- Holds a silicone tube where it leaves a pump head, so that the rollers do not drag it through. One on each side, 6,000 a year.
- Datum, mm: shaft axis (x outward, y up); z from the tube's centre line.
- Tubes: outside diameter 4.0 to 11.1, pressed up against a flat jaw at y 0.
- Room: x 36.5 to 45.5, z ±12. A fixed wall closes it toward the shaft, up to y −10.5.
- Guide slots in both end walls: x 36.5 to 39.1, y −20 to −1, at least 2.5 deep.
- A fixed ledge, x 36.5 to 41.2, 2 thick with its top at y −20, crosses the room along z. It must limit the travel both ways.
- A spring Ø5 stands on the ledge at x 39.3: 5.5 N at 10.4 long, 0.6 N/mm.
- The user pushes the part down by thumb to settle the tube.
- It gets wet and must still slide.

This is a slider that runs wet and unlubricated, so it is moulded in acetal. It is symmetrical about the tube, and one mould serves both sides.

A curved notch of radius 8 centres any of the tubes. As drawn, set for a 9.6 tube, its floor is 7.6 under the jaw. It can rise 4.4, closing to 3.2 so that even the 4.0 tube is gripped, and sink 2.5, opening to 10.1, which squeezes the largest by 1.

The ledge passes through two windows in the part's sides. Their lower edges meet the ledge at the top of the travel and their upper edges at the bottom, so no separate stop is needed.

The spring sits in a pocket 5.6 wide, open toward the shaft, and pushes on a 2 mm wall under the notch. Its force runs from 2.8 N at the top to 7 N at the bottom.

The body is 23.4 wide and 8.7 thick, with 0.3 of play at each end wall. Lugs 2 thick run in the guide slots.

The model, in OpenSCAD:

```openscad
// Tube clamp. A slider with a curved notch.
// Here z runs outward from its open side, which lies at the brief's x 36.8; x is the brief's z, and y is the same.

$fn = 96;
eps = 0.01;

DRAFT = 1;
FINE_DRAFT = 0.6;
PLAY = 0.3;
HALF = 45.5;
BASE_D = 19;
SUPPORT_D = 43;
TROUGH_X = 36.5;
LEDGE = [41.2, -20, 2];
ROLLER_D = 12;
ORBIT = 15.5;
WRAP = 120;
NIP = 2.3;  // unloaded; play and give under the tube open it to 0.8 of two walls
TRACK_R = ORBIT + ROLLER_D / 2 + NIP;
LEAD_OUT = 2 * TRACK_R * [cos(90 - WRAP / 2), sin(90 - WRAP / 2)];  // centre of the curve that leads the tube off the track
JAW_Y = LEAD_OUT[1] - TRACK_R;
CLAMP_W = SUPPORT_D - BASE_D - 2 * PLAY;
CLAMP_T = HALF - TROUGH_X - PLAY;
CLAMP_WALL = 2;
CLAMP_RISE = 4.4;
CLAMP_PUSH = 2.5;
GRIP_H = 7.6;
NOTCH_R = 8;  // the notch shuts to 3.2, for pump tube from size 13
SPRING_TOP = JAW_Y - GRIP_H - CLAMP_WALL;

ledge_y = LEDGE[1];
ledge_t = LEDGE[2];
sill = ledge_y - ledge_t - CLAMP_RISE;
lintel = ledge_y + CLAMP_PUSH;
depth = CLAMP_T - CLAMP_WALL;
half = CLAMP_W / 2;
notch = [0, JAW_Y - GRIP_H + NOTCH_R];
edge_r = 0.8;

// A block from z0 to z1, narrowing upward by the taper; its x and y ranges hold at z = 0.
module slab(x0, x1, y0, y1, z0, z1, taper = 0) {
    w = x1 - x0;
    l = y1 - y0;
    low = 2 * z0 * tan(taper);
    high = 2 * z1 * tan(taper);
    translate([(x0 + x1) / 2, (y0 + y1) / 2, z0])
        linear_extrude(z1 - z0, scale = [(w - high) / (w - low), (l - high) / (l - low)])
            square([w - low, l - low], center = true);
}

// A round post from z0 to z1, narrowing upward by the taper; its diameter holds at z = 0.
module post(d, z0, z1, taper = 0) {
    translate([0, 0, z0])
        cylinder(h = z1 - z0, r1 = d / 2 - z0 * tan(taper), r2 = d / 2 - z1 * tan(taper));
}

// One drafted corner of the body, with its top edge rounded.
module corner(r) {
    zc = CLAMP_T - edge_r;
    xc = r - zc * tan(FINE_DRAFT) - edge_r / cos(FINE_DRAFT);
    steps = 24;
    rotate_extrude()
        polygon([
            [0, 0],
            [r, 0],
            for (i = [0 : steps])
                let (a = FINE_DRAFT + (90 - FINE_DRAFT) * i / steps)
                    [xc + edge_r * cos(a), zc + edge_r * sin(a)],
            [0, CLAMP_T]
        ]);
}

module body() {
    hull()
        for (side = [-1, 1]) {
            translate([side * (half - 1.5), sill - CLAMP_WALL + 1.5, 0]) corner(1.5);
            translate([side * (half - 1), JAW_Y - CLAMP_RISE - 1, 0]) corner(1);
        }
}

module room() {
    difference() {
        slab(CLAMP_WALL - half, half - CLAMP_WALL, sill, JAW_Y - CLAMP_RISE - CLAMP_WALL,
             -eps, depth, FINE_DRAFT);
        translate(notch)
            post(2 * (NOTCH_R + CLAMP_WALL) - 0.5, -2 * eps, depth + eps, -FINE_DRAFT);
        slab(-4.4, 4.4, lintel, 0, -2 * eps, depth + eps, -FINE_DRAFT);
    }
    slab(-2.8, 2.8, lintel - 1, SPRING_TOP, -eps, depth - 1, FINE_DRAFT);  // spring pocket
}

difference() {
    body();
    translate(notch) post(2 * NOTCH_R, -eps, CLAMP_T + eps, -DRAFT);
    room();
    for (side = [0, 1])
        mirror([side, 0, 0])
            slab(half - 3, half + 1, sill, lintel, -eps, 4.8, FINE_DRAFT);  // the ledge passes here
}
for (side = [0, 1])
    mirror([side, 0, 0])
        slab(half - 1, half + 2, -17, -6, 0, CLAMP_WALL);  // guide lugs
```
